- Holds an encoder's code disc on a motor shaft, at the right distance from its reader. Datum: the rear face of the bearing's inner race, counting rearward.
- Inner race: 12.9 mm across, turning with the shaft.
- Shaft: 9.99 mm, up to 3,000 rpm, with a groove 9.6 across and 3 wide, centred at 14.15.
- Disc: 27.5 across, bore 13, 0.5 thick, lines on its front.
- Reader: face at 9.1, working at a gap of 0.5 to 1 mm. The disc goes on after it, from behind.
- Housing bore 12.5 mm from 1.0 to 7.9, standing still.
- Cover: a fixed collar, its bore narrowing from 18.2 mm at 17.7 to 17.8 mm at 20.5, where the cover's floor lies. Dust should not get past it to the disc.
- No gauge at assembly, and no shift when the shaft is knocked.
- 6,000 a year.

If the hub finds its own stop, nobody has to set the reader's gap. A nose 10.35 mm long reaches forward to the bearing's inner race. With the 0.5 mm disc against the flange's front, the lines stand at 9.85, which is 0.75 from the reader and in the middle of its range.

The nose is 11.8 mm across, so it turns in the housing bore with 0.35 to spare. A short spigot of 12.96 centres the disc, which is bonded to a 19.5 mm flange.

Behind the flange, the 17 mm body gives three M3 set screws 3.5 mm of wall. They bear in the shaft's groove, where their marks can't stop the hub from coming off again. The body runs on 2.15 mm into the cover's collar with 0.47 to 0.6 mm of air, a simple labyrinth against dust.

It is turned from aluminium bar. Bore, nose and disc seat are finished in one chucking, so the disc runs true.

The model, in CadQuery:

```python
"""Disc hub. z = 0 is the face that the disc is bonded to."""

import cadquery as cq

SHAFT_D = 10
SHAFT_END_D = SHAFT_D - 0.01  # h7: the bearings slide along to their journals
BEARING_WIDTH = 5
BEARING_OFFSET = 1.5  # from the rotor cores
SHEET = 0.5
STATOR_SHEETS = 63
STACK = STATOR_SHEETS * SHEET
FRONT_CAP = 8.5
REAR_CAP = 9
LEAD_IN = 0.3
SPIGOT_HEIGHT = 1
STACK_AT = FRONT_CAP
REAR_CAP_AT = STACK_AT + STACK
COVER_AT = REAR_CAP_AT + REAR_CAP
REAR_BEARING_AT = REAR_CAP_AT + BEARING_OFFSET
SPIGOT_AT = COVER_AT + SPIGOT_HEIGHT
STANDOFF = 3
ENCODER_BOARD_AT = SPIGOT_AT + STANDOFF
ENCODER_BOARD_T = 1.6
READER = (3.4, 4, 1)
READER_GAP = 0.75
DISC_BORE = 13
DISC_T = 0.5
PARTS_AT = ENCODER_BOARD_AT + ENCODER_BOARD_T
DISC_AT = PARTS_AT + READER[2] + READER_GAP
HUB_AT = DISC_AT + DISC_T
HUB_BORE = SHAFT_END_D + 0.02
HUB_NOSE = HUB_AT - REAR_BEARING_AT - BEARING_WIDTH  # it stops on the rear bearing's inner race
HUB_NOSE_D = 11.8
HUB_SPIGOT = 0.6
HUB_SPIGOT_D = DISC_BORE - 0.04
HUB_FLANGE_D = 19.5
HUB_FLANGE = 1.2
HUB_D = 17
HUB_LENGTH = 9.5
SET_SCREW_D = 3
SET_SCREW_AT = 3.8
SET_SCREW_ANGLES = (90, 210, 330)


def half_section(points):
    """Radius and z of a turned shape."""
    return cq.Workplane("XZ").polyline(points).close()


bore, nose, spigot, flange, r = HUB_BORE / 2, HUB_NOSE_D / 2, HUB_SPIGOT_D / 2, HUB_FLANGE_D / 2, HUB_D / 2
hub = half_section([
    (bore + LEAD_IN, -HUB_NOSE),
    (nose - 0.1, -HUB_NOSE),
    (nose, 0.1 - HUB_NOSE),
    (nose, -HUB_SPIGOT - LEAD_IN),
    (spigot, -HUB_SPIGOT),
    (spigot, 0),
    (flange, 0),
    (flange, HUB_FLANGE),
    (r, HUB_FLANGE),
    (r, HUB_LENGTH - LEAD_IN),
    (r - LEAD_IN, HUB_LENGTH),
    (bore + LEAD_IN, HUB_LENGTH),
    (bore, HUB_LENGTH - LEAD_IN),
    (bore, LEAD_IN - HUB_NOSE),
]).revolve(360, (0, 0), (0, 1))

set_screw = cq.Workplane("YZ", origin=(0, 0, SET_SCREW_AT)).circle(SET_SCREW_D / 2).extrude(r + 1)
for angle in SET_SCREW_ANGLES:
    hub = hub.cut(set_screw.rotate((0, 0, 0), (0, 0, 1), angle))

result = hub
```
